Where a small linear actuator pushes on a forked lever, something has to carry its force to both sides of the fork.

The datum is the fork's middle. Its two steel legs are 5 mm thick, with inner faces at ±51 mm and a 12 mm reamed hole in each. The actuator's eye has a 12 mm bore, is 15.6 mm wide and sits in the middle; loose spacers keep it there. The push is 1.5 kN rated and 1.8 kN at most, across the axis. The eye swings a few degrees as the lever moves.

It must come out with hand tools when an actuator is changed. Damp air, cement dust. 400 a year.

The load sits in the middle of a 107 mm span, so bending decides. With 1.8 kN spread over the eye the moment is about 45 N m, which gives 266 MPa in a 12 mm pin. Bright-drawn C45 yields at around 500 MPa in this size, so no heat treatment is needed.

The pin is 11.95 mm in diameter and slides through the reamed holes and the eye. It is cut from bright bar, turned at both ends, ground centreless and zinc plated against the damp.

An E-clip at each end holds it and comes off with a screwdriver. The 9 mm grooves start 56.6 mm from the middle, 0.6 mm outside the legs, so the clips never bind. The pin ends 4.4 mm beyond each groove's inner side, for a total of 122 mm, and both ends are chamfered.

CAD program (build123d, mm):

```python
"""Tail pin."""

from math import acos, sin, tan
from build123d import *

YOKE_T = 5
YOKE_Y = 51


def outline(points):
    """A face through corners (x, y) or (x, y, radius)."""
    corners, edges = [], []
    for a, b, c in zip([points[-1], *points[:-1]], points, [*points[1:], points[0]]):
        at = Vector(*b[:2])
        if len(b) < 3 or not b[2]:
            corners.append((at,))
            continue
        u, v = (Vector(*a[:2]) - at).normalized(), (Vector(*c[:2]) - at).normalized()
        half = acos(u.dot(v)) / 2
        corners.append((at + u * (b[2] / tan(half)), at + (u + v).normalized() * (b[2] / sin(half) - b[2]), at + v * (b[2] / tan(half))))
    for this, following in zip(corners, [*corners[1:], corners[0]]):
        if len(this) == 3:
            edges.append(Edge.make_three_point_arc(*this))
        if (this[-1] - following[0]).length > 1e-6:
            edges.append(Edge.make_line(this[-1], following[0]))
    face = Face(Wire(edges))
    return face if face.normal_at().Z > 0 else -face


def spin(profile, plane=Plane.XY, mode=Mode.ADD):
    """Revolves a profile of (diameter, z) about the plane's z."""
    half = Plane.XZ * outline([(p[0] / 2, *p[1:]) for p in profile])
    revolve(plane * half, Axis(plane.origin, plane.z_dir), mode=mode)


def solid(profile):
    """Closes a profile to the axis at both ends."""
    return [(0, profile[0][1]), *profile, (0, profile[-1][1])]


CLIP_T, CLIP_BORE, PIN_D = 1.1, 9, 11.95  # DIN 6799 size 9


def clip_end(seat):
    """A pin's end, from its tip back to the groove of the E-clip that stands at seat."""
    tip, far = seat + 4.4, seat + CLIP_T + 0.05
    return [(PIN_D - 1.5, tip), (PIN_D, tip - 1), (PIN_D, far), (CLIP_BORE, far), (CLIP_BORE, seat), (PIN_D, seat)]


YOKE_OUT = YOKE_Y + YOKE_T
TAIL_CLIP = YOKE_OUT + 0.6
seat = TAIL_CLIP

with BuildPart() as part:
    spin(solid(clip_end(seat) + [(d, -z) for d, z in clip_end(seat)[::-1]]))

result = part.part
```
